In the wrist of a robot arm, one piece has to join the last axis's motor to its reducer and close the grease room between them. Datum: the floor of the wrist's 144 mm bore, z toward the tool.

- Motor, from below: flange at z 0 with an O-ring of 76 mean diameter in its face, pilot 70 x 3, four M6 on 90, shaft 19 with the reducer's 29 mm sun gear on it.
- Reducer, from above: seat at z 44, case 144, pilot 110 reaching 28 down, with an O-ring round it 8 below the seat.
- Sixteen M6 screws on 130 run through the reducer into the wrist's floor: 18° apart in four groups, with free places at 0, 90, 180 and 270°. The wrist's threads allow 10 N m.
- Grease drains at 0° through a 17 mm window in the wrist, centred at z 10, with an M10x1 plug.

The joint passes up to 600 N m about the axis. The piece rides at the end of the arm, so keep it light. 400 a year.

Everything here is round and coaxial, and weight at the wrist counts, so the adapter is turned from 6061-T6 bar and then drilled and tapped.

It is a ring, 143.9 across and 44 high, with a web inside. Below, a 70 mm seat 4 deep centres the motor; above, a 110 mm seat 29 deep leaves 1 mm behind the reducer. The web between is 11 mm thick, with a 44 mm hole for the shaft and its gear.

The motor's M6 threads are blind, because grease lies behind them. There the metal is 15 mm thick and the drill goes about 13 deep.

At 10 N m each long screw pulls about 8.3 kN, so friction holds 16 x 8300 x 0.15 x 0.065 = 1300 N m, twice the peak. A 6 mm pin on each face, at the free place at 180°, backs it up. The drain runs in through the web at 0°, where no screw is in its way.

The part in build123d (millimetres):

```python
"""J6 motor adapter."""

import math
from collections import namedtuple
from functools import cache
from build123d import *

STOCK = 3  # a spot-facing cut reaches this much and 1 mm more above its face
LEAD_IN = 0.8
SPIGOT_PLAY = 0.12
DOWELS = {6: 16, 10: 24}  # ISO 8734: diameter, length; half of it stands in each piece
PITCH = {3: 0.5, 4: 0.7, 5: 0.8, 6: 1, 8: 1.25, 10: 1.5, 12: 1.75, 16: 2}
CLEAR = {3: 3.4, 4: 4.5, 5: 5.5, 6: 6.6, 8: 9, 10: 11, 12: 13.5, 16: 17.5, 20: 22}
PLUG_D, PLUG_PITCH, PLUG_LENGTH, PLUG_COLLAR = 10, 1, 8, 14  # grease plug DIN 908 M10x1
Key = namedtuple("Key", "width height length in_shaft in_hub")  # DIN 6885 A
KEY_6 = Key(6, 6, 20, 3.5, 2.8)
Motor = namedtuple("Motor", "name kw torque amps rpm frame flange pilot pcd screw shaft reach collar stator brake cap_d cap key end_screw grams")
J6_MOTOR = Motor("J6 motor", 1, 3.2, 3.2, 5000, 80, 8, 70, 90, 6, 19, 35, 5, 100, 40, 64, 20, KEY_6, 5, 3600)
MOTOR_PILOT = 3
Reducer = namedtuple("Reducer", "name size ratio od flange pilot back out carrier pcd screws screw phase sun seal_ring grams")
J5_REDUCER = Reducer("J5 reducer", "42N", 93, 159, 14, 132, 16, 42, 110, 147, 24, 6, 0, 29, 100, 6300)
J6_REDUCER = Reducer("J6 reducer", "25N", 81, 144, 12, 110, 28, 30, 92, 130, 16, 6, 0, 29, 42, 4200)
WRIST_REDUCERS, CASE_DOWEL = (J5_REDUCER, J6_REDUCER), 6  # screwed to aluminium: friction holds twice their peak torque, and a pin backs it
J6_MOTOR_X = 56
J6_SEAT_X = 100
J6_DRAIN_X = 66
J6_DRAIN_R = 70
UP = (0, 0, 1)
DOWN = (0, 0, -1)
FRONT = (1, 0, 0)


def polar(r, angle, x=0, y=0):
    return x + r * math.cos(math.radians(angle)), y + r * math.sin(math.radians(angle))


def ring(pcd, count, phase=0, x=0, y=0):
    return [polar(pcd / 2, phase + 360 * k / count, x, y) for k in range(count)]


def on_z(z, points):
    return [(x, y, z) for x, y in points]


def frame(at, out):
    """The plane through a point that faces out; its x runs along X, or along Y on a face that looks along X."""
    out = Vector(out).normalized()
    along = Vector(0, 1, 0) if abs(out.X) > 0.9 else Vector(1, 0, 0)
    return Plane(origin=at, x_dir=along - out * along.dot(out), z_dir=out)


def turned(profile):
    """A solid about Z from corners (r, z) or (r, z, chamfer)."""
    with BuildPart() as piece:
        with BuildSketch(Plane.XZ):
            with BuildLine():
                Polyline(*chamfered(profile), close=True)
            make_face()
        revolve(axis=Axis.Z)
    return piece.part


def chamfered(profile):
    points = []
    for k, (r, z, *size) in enumerate(profile):
        for other in (profile[k - 1], profile[(k + 1) % len(profile)]) if size else ():
            share = size[0] / math.hypot(other[0] - r, other[1] - z)
            points.append((r + (other[0] - r) * share, z + (other[1] - z) * share))
        if not size:
            points.append((r, z))
    return points


def tube(od, bore, z0, z1):
    return turned([(bore / 2, z0), (od / 2, z0), (od / 2, z1), (bore / 2, z1)])


def oblong(w, h, corner, x=0, y=0, angle=0):
    """Gives a function that draws a rounded rectangle; a corner of half the height makes it a slot or a disc."""
    def outline(inset=0):
        with BuildSketch() as shape:
            with Locations(Location((x, y), angle)):
                if w == h == 2 * corner:
                    Circle(corner - inset)
                elif h == 2 * corner:
                    SlotOverall(w - 2 * inset, h - 2 * inset)
                else:
                    RectangleRounded(w - 2 * inset, h - 2 * inset, max(corner - inset, 1))
        return shape.sketch
    return outline


Cut = namedtuple("Cut", "kind out at size depth inner")


def spot(out, at, d, high=STOCK + 1):
    return Cut("spot", out, at, d, high, 0)


def drill(out, at, d, depth):
    return Cut("drill", out, at, d, depth, 0)


def ream(out, at, d, depth):
    return Cut("ream", out, at, d, depth, 0)


def tap(out, at, d, depth, pitch=None):
    return Cut("tap", out, at, d, depth, pitch or PITCH[d])


def drill_depth(cut):
    """How deep the drill's full diameter goes."""
    return cut.depth + {"tap": 2 * cut.inner, "ream": 1}.get(cut.kind, 0)


@cache
def cutter(kind, size, depth, inner):
    """The metal that one machined feature takes away, standing on its face."""
    cut = Cut(kind, UP, [], size, depth, inner)
    if cut.kind == "flat":
        with BuildPart() as slab:
            extrude(oblong(*cut.size, 10)(), amount=cut.depth)
        return slab.part
    r, deep = cut.size / 2, cut.depth
    if cut.kind == "tick":
        with BuildPart() as vee:
            with BuildSketch(Plane.XZ):
                Polygon((0, -deep), (2 * deep, deep), (-2 * deep, deep), align=None)
            extrude(amount=r, both=True)
        return vee.part
    if cut.kind in ("face", "spot", "back"):
        return tube(cut.size, cut.inner, 0, deep)
    if cut.kind == "bore":
        return turned([(0, 1), (r + LEAD_IN + 1, 1), (r, -LEAD_IN), (r, -deep), (0, -deep)])
    core = r - {"tap": cut.inner / 2, "ream": 0.1}.get(cut.kind, 0)
    step = [(r, -deep), (core, -deep)] if core < r else []
    return turned([(0, 1), (r, 1), *step, (core, -drill_depth(cut)), (0, -drill_depth(cut) - 0.6 * core)])


def machine(cuts):
    """Takes the machined features out of the part that is being built."""
    for kinds in (("face", "flat", "back"), ("bore", "spot"), ("drill", "tick"), ("tap", "ream")):
        if tools := [frame(at, cut.out) * cutter(*cut[:1], *cut[3:]) for cut in cuts.values() if cut.kind in kinds for at in cut.at]:
            add(tools, mode=Mode.SUBTRACT, clean=False)


def case_screws(reducer, x=0, y=0):
    if reducer in WRIST_REDUCERS:  # four groups, with a free place after each
        return [p for k, p in enumerate(ring(reducer.pcd, reducer.screws + 4, reducer.phase, x, y)) if k % (reducer.screws // 4 + 1)]
    return ring(reducer.pcd, reducer.screws, reducer.phase, x, y)


def case_dowel(reducer, x=0, y=0):
    return [(x - reducer.pcd / 2, y)]


def motor_screws(motor, x=0, y=0):
    return ring(motor.pcd, 4, 45, x, y)


ADAPTER_H = J6_SEAT_X - J6_MOTOR_X
ADAPTER_FLOOR = ADAPTER_H - J6_REDUCER.back - 1
J6_DRAIN = (J6_DRAIN_R, 0, J6_DRAIN_X - J6_MOTOR_X)
ADAPTER_PROFILE = [(22, MOTOR_PILOT + 1), (J6_MOTOR.pilot / 2, MOTOR_PILOT + 1), (J6_MOTOR.pilot / 2, 0, 0.5), ((J6_REDUCER.od - SPIGOT_PLAY) / 2, 0, 1),
                   ((J6_REDUCER.od - SPIGOT_PLAY) / 2, ADAPTER_H, 0.5), (J6_REDUCER.pilot / 2, ADAPTER_H, 1), (J6_REDUCER.pilot / 2, ADAPTER_FLOOR), (22, ADAPTER_FLOOR)]
ADAPTER_CUTS = {"screw holes": drill(DOWN, on_z(0, case_screws(J6_REDUCER)), CLEAR[J6_REDUCER.screw], ADAPTER_H + 0.5),
                "motor screws": tap(DOWN, on_z(0, motor_screws(J6_MOTOR)), J6_MOTOR.screw, 9.5),  # blind, as grease lies behind them
                "body dowel": ream(DOWN, on_z(0, case_dowel(J6_REDUCER)), CASE_DOWEL, DOWELS[CASE_DOWEL] / 2),
                "reducer dowel": ream(UP, on_z(ADAPTER_H, case_dowel(J6_REDUCER)), CASE_DOWEL, DOWELS[CASE_DOWEL] / 2),
                "drain seat": spot(FRONT, [J6_DRAIN], PLUG_COLLAR + 2),
                "drain way": drill(FRONT, [J6_DRAIN], 7, J6_DRAIN_R - 20),
                "drain": tap(FRONT, [J6_DRAIN], PLUG_D, PLUG_LENGTH + 2, PLUG_PITCH)}
profile = ADAPTER_PROFILE
cuts = ADAPTER_CUTS

with BuildPart() as piece:
    add(turned(profile))
    machine(cuts)

result = piece.part
```
